- A soft, wipeable skin over a metal wheel housing beside an infant. It must come off for washing without tools, with everything above still in place.
- Frame: x outward from the machine's middle, y from the axle, z from the floor.
- Housing: top at z = 104.5, sides at y = ±57. Both ends lean 10° outward: the outer one from x = 244 at z = 18 to 259 at the top, the inner one from 106 at z = 38 to 118.
- Screw heads stand 1.7 mm out of the sides at x = 135 and 185, z = 27.
- A bracket's foot, 46 × 30 mm with 4 mm corners, stands on the housing at x = 208, y = 0. The bracket overhangs it from z = 106.
- A cable gland, 13 mm across corners, stands at x = 166, y = 0, with its lead fitted.
- The infant's strap reaches x = 101.5.
- The chassis's channel passes under the housing's inner end. Its two flanges, at y = ±52 to ±55, reach z = 36.
- 20 a year.

Bracket and lead stay in place, so a closed box could never be pulled off. I cut the cover from one cross of 1.5 mm coated cloth, fold it down on four sides and sew the corners. A 1.5 mm slit then runs from the bracket's opening across the top and down the outer end to the hem. With the slit open, the cloth draws out from under the bracket and past the lead. A hook-and-loop tab, sewn on separately, closes it.

The opening is 47 × 31 mm, 0.5 mm clear of the foot all round. A 14 mm slot joins it to the gland. The cloth's top lies at z = 106, just under the bracket.

The sides stand at y = ±60.5. This leaves 2 mm inside for the outer screw heads and for the 6 mm seam allowances, which turn in behind the sides. The hem is nearly square to the lean: at z = 11 outside and about 36.5 inside it hides the lower edges of the housing's two ends. The inner end starts at x = 104.3, 2.8 mm from the strap, and leans away from it. Cut exactly square, its hem would come down up to 0.6 mm too far and meet the channel's two flanges. So I cut that end 1 mm shorter: it clears them by 0.4 mm and still hangs more than 1 mm below the housing's edge.

The part in CadQuery (millimetres):

```python
"""Pod cover. Wiped clean in place. For washing, its tab is peeled off; the slit then lets it out from under the bracket and past the lead, with no tool."""

import math
import cadquery as cq

POD_X, POD_HEM, POD_TOP, POD_W, POD_L, POD_LEAN, POD_COVER_T = 244, 11, 106, 142, 121, 10, 1.5
POD_CABLE = (166, 0)  # the camera's lead goes down into the pod
COVER_PLAY, COVER_SLOT, COVER_SLIT = 0.5, 14, 1.5  # round the bracket's plinth, round the gland, and from there to the outer hem
COVER_SHORT = 1  # the inner end is cut so much shorter, to clear the channel's flanges
SEAM, SEAM_GAP = 6, 0.2  # allowance of sewn seams, and the room between two layers of one piece of cloth
HINGE_X = 208
PLINTH = (46, 30, 4)


def mirrored(points):
    return [(-p[0], *p[1:]) for p in points]


def both_sides(half):
    return [*half, *mirrored(half)[::-1]]


def corners(points, closed=True):
    """Each corner as (point, way in, way out, turn in radians to the left, radius)."""
    flat, out = [cq.Vector(p[0], p[1]) for p in points], []
    for k, p in enumerate(flat):
        come, go = (p - flat[k - 1]).normalized(), (flat[(k + 1) % len(flat)] - p).normalized()
        if not closed and k in (0, len(flat) - 1):
            come = go = go if k == 0 else come
        out.append((p, come, go, math.atan2(come.cross(go).z, come.dot(go)), points[k][2] if len(points[k]) > 2 else 0))
    return out


def inset(points, by):
    """The same line, moved to its left: inward, if it runs anticlockwise."""
    out = []
    for p, come, go, turn, r in corners(points, closed=False):
        q = p + cq.Vector(0, 0, 1).cross(come + go).normalized() * (by / math.cos(turn / 2))
        out.append((q.x, q.y, r - math.copysign(1, turn) * by if r else 0))
    return out


def band(plane, middle, t):
    """The section of a strip that is bent along this middle line."""
    points = inset(middle, t / 2) + inset(middle, -t / 2)[::-1]
    section = cq.Workplane(plane).moveTo(*points[0][:2])
    for p, come, go, turn, r in corners(points)[1:]:
        cut = r * math.tan(abs(turn) / 2)
        start, end = p - come * cut, p + go * cut
        section = section.lineTo(start.x, start.y)
        if r:
            section = section.tangentArcPoint((end.x, end.y), relative=False)
    return section.close()


LEAN_SIN, LEAN_COS, LEAN_TAN = (f(math.radians(POD_LEAN)) for f in (math.sin, math.cos, math.tan))


def pod_side(depth, z):
    """The x, at height z, of a face that lies so far inside the pod's outer end."""
    return POD_X + (z - POD_HEM) * LEAN_TAN - depth / LEAN_COS


class BoxCover:
    """One cross-shaped cut of cloth t thick, folded down on four sides and sewn at the corners, where the ends' allowances turn in behind the sides.
    ends: the middle line in x and z, from the hem at +x over the top to the other hem; half: from the middle to a side's outer face."""

    def __init__(self, ends, half, t):
        self.t, self.r = t, 1.5 * t
        self.ends = [ends[0], (*ends[1], self.r), (*ends[2], self.r), ends[3]]
        self.top, self.flap_y = ends[1][1], half - 1.5 * t - SEAM_GAP
        self.end_half = self.flap_y - self.r
        self.sides = both_sides([(half - t / 2, min(ends[0][1], ends[3][1]) - t), (half - t / 2, self.top, self.r)])
        bends = corners(self.ends, closed=False)[1:3]
        cuts = [self.r * math.tan(abs(turn) / 2) for _, _, _, turn, _ in bends]
        self.flat_x = (ends[1][0] - cuts[0], ends[2][0] + cuts[1])
        self.rises = [bends[0][1], bends[1][2] * -1]
        self.hems, neck = [cq.Vector(*ends[0]), cq.Vector(*ends[3])], self.top - self.r - t
        self.seams = [(neck - hem.y) / rise.y - t for hem, rise in zip(self.hems, self.rises)]
        shoulders = [(hem + rise * (long + t)).toTuple()[:2] for hem, rise, long in zip(self.hems, self.rises, self.seams)]
        self.side = [ends[3], ends[0], shoulders[0], (self.flat_x[0], neck), (self.flat_x[0], self.top + t), (self.flat_x[1], self.top + t), (self.flat_x[1], neck), shoulders[1]]

    def build(self, opening):
        cover = (
            band("YZ", self.sides, self.t).extrude(600, both=True)
            .intersect(cq.Workplane("XZ").polyline(self.side).close().extrude(600, both=True))
            .union(band("XZ", self.ends, self.t).extrude(self.end_half, both=True))
        )
        for inward, hem, rise, long in zip((1, -1), self.hems, self.rises, self.seams):
            section = both_sides([(self.flap_y, inward * (self.r + SEAM)), (self.flap_y, 0, self.r)])
            plane = cq.Plane(origin=(hem.x, 0, hem.y), xDir=(0, 1, 0), normal=(rise.x, 0, rise.y))
            cover = cover.union(band(plane, section, self.t).extrude(long))
        return cover.cut(opening)


def pod_hem(depth, short=0):
    """The x and z of an end's hem, square to the lean or cut so much shorter."""
    return POD_X - depth * LEAN_COS + short * LEAN_SIN, POD_HEM + depth * LEAN_SIN + short * LEAN_COS


COVER_MID, COVER_DEPTHS = POD_TOP - POD_COVER_T / 2, (POD_COVER_T / 2, POD_W - POD_COVER_T / 2)
POD_COVER = BoxCover([pod_hem(COVER_DEPTHS[0]), *[(pod_side(depth, COVER_MID), COVER_MID) for depth in COVER_DEPTHS], pod_hem(COVER_DEPTHS[1], COVER_SHORT)], POD_L / 2, POD_COVER_T)


def cover_opening():
    height = POD_TOP + POD_COVER_T
    slot_x = HINGE_X - PLINTH[0] / 2
    return (
        cq.Workplane("XY", origin=(HINGE_X, 0, 0))
        .rect(PLINTH[0] + 2 * COVER_PLAY, PLINTH[1] + 2 * COVER_PLAY)
        .extrude(height)
        .edges("|Z")
        .fillet(PLINTH[2] + COVER_PLAY)
        .moveTo(POD_W, 0)
        .rect(2 * POD_W, COVER_SLIT)
        .extrude(height)
        .moveTo(slot_x - HINGE_X, 0)
        .slot2D(2 * (slot_x - POD_CABLE[0]) + COVER_SLOT, COVER_SLOT)
        .extrude(height)
    )


result = POD_COVER.build(opening=cover_opening())
```
